When the heavy bow hatch of a submersible is fully open, a catch must drop by its own weight into a notch on the hatch and hold it, even if both gas springs fail. It turns on a 12 mm pin between lugs 13 mm apart. From that pin, the notch's upright face lies 120 mm ahead and its floor 1 mm below; the face is 15 mm high and pushes forward with up to 3.8 kN. The notched plate is 12 mm thick, with a rim of 80 mm radius about the hatch's hinge, 160 mm ahead and 55 mm below. A fixed wall stands 28 mm behind the pin. One finger lifts the catch to shut the hatch. It is wetted by the sea, and five are made a year.

The catch is a hook in tension, cut by laser from 12 mm stainless plate, so it has 0.5 mm of play on each side between its lugs. The pin's hole is reamed to 12.2 mm.

The tooth's centre sits 5 mm above the pin's level. The push from the notch therefore passes over the pin and turns the tooth down into the notch, so load can't throw it out. A gap of 3 mm to the face lets it fall in freely. If the load bears low on the tooth, its root sees 3.8 kN × 13 mm over a section of about 14 × 12 mm, or 130 MPa, against a yield of about 205 MPa.

The underside is hollowed to clear the rim. Lifting the tooth onto the rim takes about 9°; the heel meets the wall at 38°, so the catch can't flop over backwards. A 20 mm eye near the tooth takes the finger.

CAD program (CadQuery, mm):

```python
"""Hatch catch. X aft and Y up from its pivot, as it lies in the notch. A finger in its eye lifts it, until its heel meets the wall behind the pin."""

import math
import cadquery as cq

PLATE = 12
QUADRANT_FACE = 40
QUADRANT_FLOOR = 54
CATCH_PIVOT = (160, 55)
CATCH_TOOTH = 6
CATCH_PLAY = 3
CATCH_HEEL = (12, 22, 5)
CATCH_HOLE = 12.2


def belt(*wheels):
    """The outline that a belt takes anticlockwise round (x, y, radius); a negative radius presses on it from outside."""
    spans = []
    for (x0, y0, r0), (x1, y1, r1) in zip(wheels, wheels[1:] + wheels[:1]):
        normal = math.atan2(y1 - y0, x1 - x0) - math.acos((r0 - r1) / math.hypot(x1 - x0, y1 - y0))
        c, s = math.cos(normal), math.sin(normal)
        spans.append((normal, (x0 + r0 * c, y0 + r0 * s), (x1 + r1 * c, y1 + r1 * s)))
    outline = cq.Workplane("XY").moveTo(*spans[-1][2])
    for (x, y, r), (before, _, _), (after, end, ahead) in zip(wheels, spans[-1:] + spans, spans):
        middle = before + ((after - before) % math.tau if r > 0 else -((before - after) % math.tau)) / 2
        outline = outline.threePointArc((x + r * math.cos(middle), y + r * math.sin(middle)), end).lineTo(*ahead)
    return outline.close()


CATCH_TIP = (QUADRANT_FACE - CATCH_PLAY - CATCH_TOOTH - CATCH_PIVOT[0], QUADRANT_FLOOR + CATCH_TOOTH - CATCH_PIVOT[1])

(x, y), eye = CATCH_TIP, (-100, 48)
result = (
    belt((0, 0, 16), CATCH_HEEL, (*eye, 22), (x - 2, y + 28, 8), (x, y, CATCH_TOOTH), (x + CATCH_TOOTH + 2, y + 13, -2), (x + 24, y - 20, -35))
    .extrude(PLATE)
    .translate((0, 0, -PLATE / 2))
    .faces(">Z")
    .workplane(origin=(0, 0, 0))
    .hole(CATCH_HOLE)
    .pushPoints([eye])
    .hole(20)
)
```
